A tracked robot's flexible spine needs supports on its rib ends, 155 a year, on which the track slides and which keep it from leaving the body. Take the middle of the support's outer face as datum, with depth inward and z up. The rib is 10 mm thick about z = 0; its end is a fork with a slot 10 mm wide and 5 mm deep, with inside corners of 1.3 mm radius, and an M3 screw enters along the middle. It passes a 3 mm crossbar behind the slot and takes hold in a steel plate nut, 9.6 mm high and 6 mm wide, which lies 8 to 11 mm deep. The support must keep this nut at its height and from turning. The track's plates run at z = ±47 mm. Their L-shaped pegs have heads from 7 to 19 mm deep, lying 6.5 to 10.5 mm inside the plates, with a 4 mm stem at the inner end. Supports follow at 25 mm pitch and must allow 9 degrees of steering, and 9 degrees of pitch up or down, between neighbours, whose pivots lie 60 mm inward at z = 0. Twist puts small steps between them, which the plates must ride over. One support may carry the whole robot, 38 N, on a stone.

The pegs decide the section: a C-shaped channel at top and bottom, 15 mm wide and 9.5 mm high, behind a 3 mm lip. The lip reaches 13.5 mm inward and covers the outer half of the peg's head, and a 5 mm finger stands on the far side. The 6.5 mm mouth between them passes the stem. The channel's radius at the finger's root is only 2 mm. One of 5 mm would leave a square-edged peg no side play: the head's inner corner would lie 4 mm deeper than the radius's centre and 3 mm farther from the plate, and √(4² + 3²) = 5 mm. The 2 mm radius gives the corner the same 1 mm that the stem has to the finger. Round this corner the wall is 3.8 mm thick. With all 38 N on the finger's inner edge, 4.3 mm beyond the middle of that wall, it bears 38 × 4.3 / (13 × 3.8² / 6) = 5 MPa as a straight beam. The inside of so tight a bend bears about 1.5 times that, 8 MPa, which ABS carries even across its layers. The guides at the body's ends, and the one support that also holds the main switch, take the same pegs, so their designers are asked for the same 2 mm radius.

At the outer face the support is 15 mm wide. That leaves 10 mm to the next, and the corners meet at 2 atan(5/60) = 9.5 degrees, just past the steering lock. It widens by 3 degrees a side toward the fingers, where the gap closes less, and is waisted to 11 mm between. Pitch allows no more flare than this: the fingers' bevelled corners meet at 2 atan(3.7/45.4) = 9.3 degrees.

A tongue fills the rib's fork, and jaws grip the rib above and below, so one screw is enough; its head is sunk. The jaws reach 12.5 mm deep, past the plate nut, and hold it. The running faces are bevelled at both ends for the steps that twist makes, and the fingers have lead-ins for the pegs.

It is printed in ABS on its outer face, so the layers run its whole height. The fingers need print supports.

The part in build123d (millimetres):

```python
"""Side support. Its outer face lies at y = 0."""

from build123d import *

PITCH = 25
SPINE_T = 10
TIP_W = 15
FORK_W = 10
FORK_DEPTH = 5
CORNER_R = 1.3  # the rib is routed from sheet, so the inside corners of its slot are round
GUIDE_R = 47
WALL = 5
HOOK_DEPTH, LIP_W, LIP_T, CHANNEL_H = 25, 13.5, 3, 9.5
ROOT_R = 2  # inside the finger's root; small, so that the pegs' square heads keep 1 mm of side play
HOOK_UNDER = GUIDE_R - LIP_T - CHANNEL_H - WALL
JAW_DEPTH = 12.5
WAIST_W, WAIST_FROM, WAIST_TO = 11, 16, 37
FLARE = 3  # degrees; the supports widen toward their fingers
VENT_D = 2  # the smallest hole that prints
SUPPORT_RAMP = (5.5, 2)
M3_CLEAR = 3.4
M3_HEAD_CLEAR = 6.2
NUT_H = 2.4  # here the depth to which the screw's head is sunk
TOP = SPINE_T / 2


def both_sides(points):
    """An outline from its half at +x."""
    return [*points, *((-x, y) for x, y in reversed(points) if x)]


def side_plane(y):
    """Sketches in x and z; extrusions run toward -y."""
    return Plane((0, y, 0), x_dir=(1, 0, 0), z_dir=(0, -1, 0))


def along(point, way, x_dir=None):
    """A place whose z points this way."""
    return Plane(point, x_dir=x_dir, z_dir=way).location


def polygon(points, mode=Mode.ADD):
    """A sketch from corners in either order."""
    area = sum(a[0] * b[1] - a[1] * b[0] for a, b in zip(points, [*points[1:], points[0]]))
    return Polygon(*(points if area > 0 else points[::-1]), align=None, mode=mode)


DOWN = (Align.CENTER, Align.CENTER, Align.MAX)
CUT = Mode.SUBTRACT


def hook_lines():
    """The peg channel in y and z, from the outer face at y = 0 round to its underside."""
    r, under_lip = CHANNEL_H / 2, GUIDE_R - LIP_T
    floor, finger = under_lip - CHANNEL_H, HOOK_DEPTH - WALL
    Polyline((0, 0), (0, GUIDE_R), (-LIP_W, GUIDE_R), (-LIP_W, under_lip), (-WALL - r, under_lip))
    ThreePointArc((-WALL - r, under_lip), (-WALL, floor + r), (-WALL - r, floor))
    Line((-WALL - r, floor), (ROOT_R - finger, floor))
    RadiusArc((ROOT_R - finger, floor), (-finger, floor + ROOT_R), ROOT_R)
    Polyline((-finger, floor + ROOT_R), (-finger, GUIDE_R), (-HOOK_DEPTH, GUIDE_R), (-HOOK_DEPTH, floor + WALL))
    RadiusArc((-HOOK_DEPTH, floor + WALL), (WALL - finger, HOOK_UNDER), -2 * WALL)
    return WALL - finger


def ramps(size, *ends):
    """Bevels both running faces over the depth of the hooks; each end is an x and the way that its bevel runs in."""
    length, drop = size
    with BuildSketch(side_plane(0)) as wedges:
        for x, way_in in ends:
            polygon([(x, GUIDE_R - drop), (x + way_in * length, GUIDE_R), (x, GUIDE_R)])
        mirror(about=Plane.XZ)
    extrude(wedges.sketch, HOOK_DEPTH, dir=(0, -1, 0), mode=CUT)


scoop = 2 * WALL
with BuildPart() as support:
    with BuildSketch(Plane.YZ):
        with BuildLine():
            under = hook_lines()
            RadiusArc((under, HOOK_UNDER), (-WALL, HOOK_UNDER - scoop), scoop)
            hollow = JernArc((-WALL, HOOK_UNDER - scoop), (0, -1), scoop, -50)
            TangentArc(hollow @ 1, (-JAW_DEPTH, TOP), tangent=hollow % 1)
            Polyline((-JAW_DEPTH, TOP), (-FORK_DEPTH, TOP), (-FORK_DEPTH, 0), (0, 0))
        make_face()
        mirror(about=Plane.XZ)
    extrude(amount=PITCH / 2, both=True)
    with BuildSketch(side_plane(0)) as waisted:
        upper = [(TIP_W / 2, WAIST_FROM - 7), (WAIST_W / 2, WAIST_FROM), (WAIST_W / 2, WAIST_TO), (TIP_W / 2, GUIDE_R - 2), (TIP_W / 2, GUIDE_R + 3)]
        polygon(both_sides([*((x, -z) for x, z in reversed(upper)), *upper]))
        fillet(waisted.vertices().filter_by(lambda v: abs(abs(v.X) - WAIST_W / 2) < 0.01), 12)
    extrude(amount=HOOK_DEPTH + 1, taper=-FLARE, mode=Mode.INTERSECT)
    ramps(SUPPORT_RAMP, (-10, 1), (10, -1))
    # room for the rib's fork, with its round corners
    with BuildSketch():
        polygon([(FORK_W / 2, 1), (FORK_W / 2, CORNER_R - FORK_DEPTH), (FORK_W / 2 - CORNER_R, -FORK_DEPTH), (PITCH, -FORK_DEPTH), (PITCH, 1)])
        mirror(about=Plane.YZ)
    extrude(amount=TOP, both=True, mode=CUT)
    # lead-ins for the track's pegs at both ends of each finger
    with BuildSketch(Plane.XY.offset(GUIDE_R), Plane.XY.offset(CHANNEL_H - GUIDE_R)):
        for s in (1, -1):
            polygon([(s * 4, WALL - HOOK_DEPTH + 0.5), (s * 10, 2.5 - HOOK_DEPTH), (s * 10, WALL - HOOK_DEPTH + 0.5)])
    extrude(amount=-CHANNEL_H, mode=CUT)
    with Locations(along((0, 0, 0), (0, 1, 0))):
        CounterBoreHole(M3_CLEAR / 2, M3_HEAD_CLEAR / 2, NUT_H, FORK_DEPTH)
    with Locations(*(along((0, 0, s * (GUIDE_R - LIP_T - CHANNEL_H / 2)), (0, 1, 0)) for s in (1, -1))):
        Cylinder(VENT_D / 2, WALL + 2, align=DOWN, mode=CUT)

result = support.part
```
